- Body of a robot joint. It holds a bought gear unit with its motor and carries the next link on a side branch.
- Datum: centre of the output face; z runs inward, x toward the branch.
- Gear unit: Ø106.96 from z = 6 to 28, held by twelve M4 screws on a Ø98 circle that come from the output end and reach z = 37. A Ø107.2 lip seal sits in front of it.
- Its Ø88 motor goes in with it.
- Branch: axis at z = 76, end at x = 71.5. A Ø94.96 rim enters 10 mm, with twelve M3 countersunk screws and four 4 mm pins, all radial, 4 mm from the end. An 8 mm wide band, Ø118 outside, covers them.
- Cover: on a 45° plane through x = -12, z = 88, facing away from the branch; M3 screws at (-55, 0) and (20, ±46.5) from there, up the slope.
- Load: 254 Nm at the branch, twisting or bending.
- Coolant mist; 1,200 a year.

A hollow L with a closed-in gear seat suits a sand casting with a core, and at 1,200 a year a pattern is much cheaper than a die. I use A356 with 5 mm walls and paint it.

The body is Ø118, in line with the band. The seat is bored Ø107 to z = 28, with a 30° lead-in for the seal. Behind it a solid ring, 10 mm thick, takes the M4 threads, so the screws hold over 9 mm. Its Ø89 bore lets the motor through with 0.5 mm all round.

The neck is milled to Ø112 and bored to Ø95. In twist each pin carries 254 / (4 × 0.0475) = 1,337 N, about 40 MPa on the 8.4 mm of neck that it crosses. That is low for cast aluminium.

Three lugs, 8 mm deep, stand inside the slanted face for the cover's threads, so the wall need not be thick all round. A shallow groove at the output face marks zero.

The part in CadQuery (millimetres):

```python
"""Large housing."""

import math
import cadquery as cq

SEAM_SINK = 7
SEAM_PIN_D = 4
MARK_L, MARK_DEPTH = 8, 0.5  # zero mark on each housing
BLEND = 8  # radius at a housing's mitre
LEAD_IN = 1

# The output face is z = 0, the cap is up, the branch points along x.
r = 59  # outside radius
wall = 5
out = 76  # output face to branch axis
branch = 71.5  # main axis to end of neck
slant = 24  # slanted face above the crossing of the axes
neck = 8  # length under the band, a little long to cover the countersinks
band = 3  # thickness
screw = 4
seam_screws = 12
seam_pins = 4
gear_screws = 12
rim = 47.5
rim_h = 10
seat = 53.5  # bore for the gear unit
shoulder = 28
gear_top = 38
gear_circle = 49
motor_r = 44

TAN_30 = math.tan(math.radians(30))
METRIC = {3: (0.5, 3.4), 4: (0.7, 4.5)}  # pitch, clearance hole
FLIP = cq.Location((0, 0, 0), (1, 0, 0), 180)
RIGHT = cq.Location((0, 0, 0), (0, 1, 0), 90)


def turn_z(angle):
    return cq.Location((0, 0, 0), (0, 0, 1), angle)


def circle(radius, count, z=0, start=0):
    return [turn_z(start + 360 * k / count) * cq.Location((radius, 0, z)) for k in range(count)]


def copies(tool, places):
    return cq.Compound.makeCompound([tool.val().moved(p) for p in places])


def turned(*profile):
    """Revolved about z from corners (r, z)."""
    return cq.Workplane("XZ").polyline(profile).close().revolve(360, (0, 0, 0), (0, 1, 0))


def drill(places, d, depth, pitch=0, sink=0):
    """Like holes. Each place lies at a mouth, with z pointing out of the metal.
    A tap drill goes three pitches past its thread."""
    mouth = [(0, 1), (sink / 2 + 1, 1), (d / 2, (d - sink) / 2)] if sink else [(0, 0), (d / 2, 0)]
    core, end = (d - pitch) / 2, depth + 3 * pitch
    thread = [(core, -depth), (core, -end)] if pitch else []
    return copies(turned(*mouth, (d / 2, -depth), *thread, (0, -end - 0.6 * core)), places)


def mitred(r):
    """A round L that runs on past both ends: its mitre ellipse is carried round a small blend."""
    sections = []
    for turn in (math.radians(a) for a in range(0, 91, 15)):
        centre = cq.Vector(BLEND * (1 - math.cos(turn)), 0, out - BLEND * (1 - math.sin(turn)))
        sections.append(cq.Wire.makeEllipse(r * math.sqrt(2), r, centre, cq.Vector(1, 0, 1), cq.Vector(1, 0, -1)))
    down = cq.Solid.extrudeLinear(sections[0], [], cq.Vector(0, 0, -3 * r))
    along = cq.Solid.extrudeLinear(sections[-1], [], cq.Vector(3 * r, 0, 0))
    return (
        cq.Workplane(obj=cq.Solid.makeLoft(sections))
        .union(cq.Workplane(obj=down))
        .union(cq.Workplane(obj=along))
    )


# The seat of the cap: x runs up the slant, z points out of it.
slant_face = cq.Plane(origin=(-slant / 2, 0, out + slant / 2), xDir=(1, 0, 1), normal=(-1, 0, 1))
branch_neck = cq.Plane(origin=(branch, 0, out), xDir=(0, 0, 1), normal=(1, 0, 0))

# On the slanted face, each with x toward the nearest wall.
length = (r - slant / 2) * math.sqrt(2)
u = round(0.3 * length)
v = round(math.sqrt(r ** 2 - (slant / 2 + u / math.sqrt(2)) ** 2)) - 6.5
cap_screws = [
    slant_face.location * cq.Location((x, y, 0)) * turn_z(angle)
    for x, y, angle in ((11 - round(length), 0, 180), (u, v, 70), (u, -v, -70))
]

# The cored hollow between gear ring and neck, less the lugs for the cap screws.
room_end = branch - rim_h - 1.5
lug = cq.Workplane("XY", origin=(10, 0, -8)).slot2D(31, 11).extrude(12)
housing_room = (
    mitred(r - wall)
    .intersect(
        cq.Workplane("XZ")
        .polyline([(-2 * r, gear_top), (room_end, gear_top), (room_end, 4 * r), (-2 * r, 4 * r)])
        .close()
        .extrude(2 * r, both=True)
    )
    .cut(copies(lug, cap_screws))
)

# Output face, end of neck and slanted face
body = mitred(r).intersect(
    cq.Workplane("XZ")
    .polyline([(-out - slant, 0), (branch, 0), (branch, branch + out + slant)])
    .close()
    .extrude(2 * r, both=True)
)
body = body.cut(housing_room)

# The bore for the motor runs on past the lowest lug.
way_top = gear_top + rim_h + 4
body = body.cut(
    turned(
        (0, 0),
        (seat + LEAD_IN * TAN_30, 0),
        (seat, LEAD_IN),
        (seat, shoulder),
        (motor_r + 0.5, shoulder),
        (motor_r + 0.5, way_top),
        (0, way_top),
    )
)

# Neck
neck_r = r - band
body = body.cut(
    cq.Workplane(branch_neck).workplane(offset=-neck).circle(r + 6).circle(neck_r).extrude(neck + 1)
)
body = body.cut(
    cq.Workplane(branch_neck).workplane(offset=-rim_h - 2.5).circle(rim).extrude(rim_h + 3.5)
)
seam_places = [
    branch_neck.location * p * RIGHT for p in circle(neck_r, seam_screws, -neck / 2, 180 / seam_screws)
]
pin_places = [branch_neck.location * p * RIGHT for p in circle(neck_r, seam_pins, -neck / 2)]
body = body.cut(drill(seam_places, METRIC[3][1], neck_r - rim + 0.5, sink=SEAM_SINK))
body = body.cut(drill(pin_places, SEAM_PIN_D, neck_r - rim + 0.5))

# Zero mark
body = body.cut(
    cq.Workplane("XY")
    .polyline([(MARK_DEPTH - r, 0), (MARK_DEPTH - r - 1, 1), (MARK_DEPTH - r - 1, -1)])
    .close()
    .extrude(MARK_L)
)

# Tapped holes for the gear unit and the cap
gear_places = [p * FLIP for p in circle(gear_circle, gear_screws, shoulder, 180 / gear_screws)]
body = body.cut(drill(gear_places, screw, gear_top - shoulder, METRIC[screw][0]))
body = body.cut(drill(cap_screws, 3, 5.5, METRIC[3][0]))

result = body
```
